When a vehicle's bumper is pushed in, the cone on a sliding pin lifts the roller of a limit switch. This part holds the switch. Datum: the chassis floor under the middle of the pin's guide; y points rearward.

1. Guide: 45 mm long, 18 mm wide, screwed to the floor by two M4 at y ±9. For the right pin height its sole must lie 2 mm above the floor.
2. Pin: 8 mm across, axis 17 mm up. It moves rearward past the guide.
3. Switch: 30 mm wide, front face at y 26.5, two M4 holes 20 mm apart and 50.9 mm up. Its height needs 1.5 mm of setting either way.
4. The roller pushes back with 7 N.
5. A castor housing leaves 18 mm to the side of the pin's axis.
6. Dry indoor use; 400 a year.

The guide needs 2 mm under it, and the switch needs an upright close behind it. One L of 2 mm 5052 sheet gives both. Its foot lies under the guide, and the guide's two M4 screws clamp it, so switch and pin are located from the same place. Laser cutting and one bend make it, and indoors the aluminium can stay bare.

The upright's rear face is at y 26.5, where the switch bears. This leaves 2 mm between guide and upright, room for the bend's inner radius. The pin passes through a 10 mm hole, 1 mm clear all round.

The foot and lower upright are 18 mm wide, like the guide. Above 32 mm the upright widens to 30 mm to back the switch over its full width, still inside the 18 mm limit. Two upright slots, 4.5 mm wide with 3 mm between their end centres, give the height setting. The load of 7 N asks little of the sheet.

The part in FreeCAD (millimetres):

```python
"""Switch bracket. Its origin is under the middle of the pin guide, whose screws hold it."""

import math
import FreeCAD as App
import Part
from FreeCAD import Vector

FRAME = 3  # chassis
ALU = 2  # aluminium brackets
CLEARANCE = {3: 3.4, 4: 4.5, 5: 5.5, 6: 6.6}
LENGTH = 600
FLOOR_GAP = 25
FRONT = -LENGTH / 2
PAN_TOP = FLOOR_GAP + FRAME
ROD_RUN = 7.95
BUMPER_Z = 45
BUMPER_TRAVEL = 20
PIN_SLOT = 10
PIN_L = 84.5
PIN_CONE = 5
PIN_TIP = 2
GUIDE_Y = -268.5
GUIDE_L = 45
GUIDE_W = 18
GUIDE_SCREWS = 18
SWITCH_BODY = (30, 16, 44)
SWITCH_HOLES = (20, 28)
ROLLER_D = 10
SWITCH_FACE, SWITCH_BRACKET_ZS, SWITCH_ADJUST = GUIDE_L / 2 + 2 * ALU, (60, 88), 3  # behind the guide's middle; the bracket's wide part; the switch is set to its pin in slots
SWITCH_Y = GUIDE_Y + SWITCH_FACE + SWITCH_BODY[1] / 2
PIN_SLOPE = math.atan2((ROD_RUN - PIN_TIP) / 2, PIN_CONE)
SWITCH_Z = BUMPER_Z + PIN_TIP / 2 + (FRONT - BUMPER_TRAVEL + PIN_L - SWITCH_Y) * math.tan(PIN_SLOPE) + ROLLER_D / 2 / math.cos(PIN_SLOPE)  # the roller rests on the cone


def folded(y0, y1, height, t, width):
    """An L of folded sheet: its foot runs from y0 to y1 on z = 0, and its wall stands inside y1."""
    x = -width / 2
    y, z = y1 - 2 * t, 2 * t  # middle of the bend
    c = math.sqrt(0.5)
    section = Part.Wire([
        Part.LineSegment(Vector(x, y0, 0), Vector(x, y, 0)).toShape(),
        Part.Arc(Vector(x, y, 0), Vector(x, y + 2 * t * c, z - 2 * t * c), Vector(x, y1, z)).toShape(),
        Part.LineSegment(Vector(x, y1, z), Vector(x, y1, height)).toShape(),
        Part.LineSegment(Vector(x, y1, height), Vector(x, y1 - t, height)).toShape(),
        Part.LineSegment(Vector(x, y1 - t, height), Vector(x, y1 - t, z)).toShape(),
        Part.Arc(Vector(x, y1 - t, z), Vector(x, y + t * c, z - t * c), Vector(x, y, t)).toShape(),
        Part.LineSegment(Vector(x, y, t), Vector(x, y0, t)).toShape(),
        Part.LineSegment(Vector(x, y0, t), Vector(x, y0, 0)).toShape(),
    ])
    return Part.Face(section).extrude(Vector(width, 0, 0))


def slot(x, y, z, length, d, depth):
    """An upright slot around (x, z), cut from y along +y; length is between the centres of its ends."""
    r, low, high = d / 2, z - length / 2, z + length / 2
    outline = Part.Wire([
        Part.LineSegment(Vector(x + r, y, low), Vector(x + r, y, high)).toShape(),
        Part.Arc(Vector(x + r, y, high), Vector(x, y, high + r), Vector(x - r, y, high)).toShape(),
        Part.LineSegment(Vector(x - r, y, high), Vector(x - r, y, low)).toShape(),
        Part.Arc(Vector(x - r, y, low), Vector(x, y, low - r), Vector(x + r, y, low)).toShape(),
    ])
    return Part.Face(outline).extrude(Vector(0, depth, 0))


low, top = (z - PAN_TOP for z in SWITCH_BRACKET_ZS)
inside = SWITCH_FACE - ALU

bracket = folded(-GUIDE_L / 2, SWITCH_FACE, top, ALU, GUIDE_W)
plate = Part.makeBox(SWITCH_BODY[0], ALU, top - low, Vector(-SWITCH_BODY[0] / 2, inside, low))
plate = plate.makeFillet(ALU, [e for e in plate.Edges if e.BoundBox.YLength > ALU / 2])
bracket = bracket.fuse(plate).removeSplitter()

holes = [Part.makeCylinder(PIN_SLOT / 2, ALU, Vector(0, inside, BUMPER_Z - PAN_TOP), Vector(0, 1, 0))]
for side in (-1, 1):
    holes.append(slot(side * SWITCH_HOLES[0] / 2, inside, SWITCH_Z + SWITCH_HOLES[1] - PAN_TOP, SWITCH_ADJUST, CLEARANCE[4], ALU))
    holes.append(Part.makeCylinder(CLEARANCE[4] / 2, ALU, Vector(0, side * GUIDE_SCREWS / 2, 0)))

result = bracket.cut(holes).removeSplitter()
Part.show(result)
```
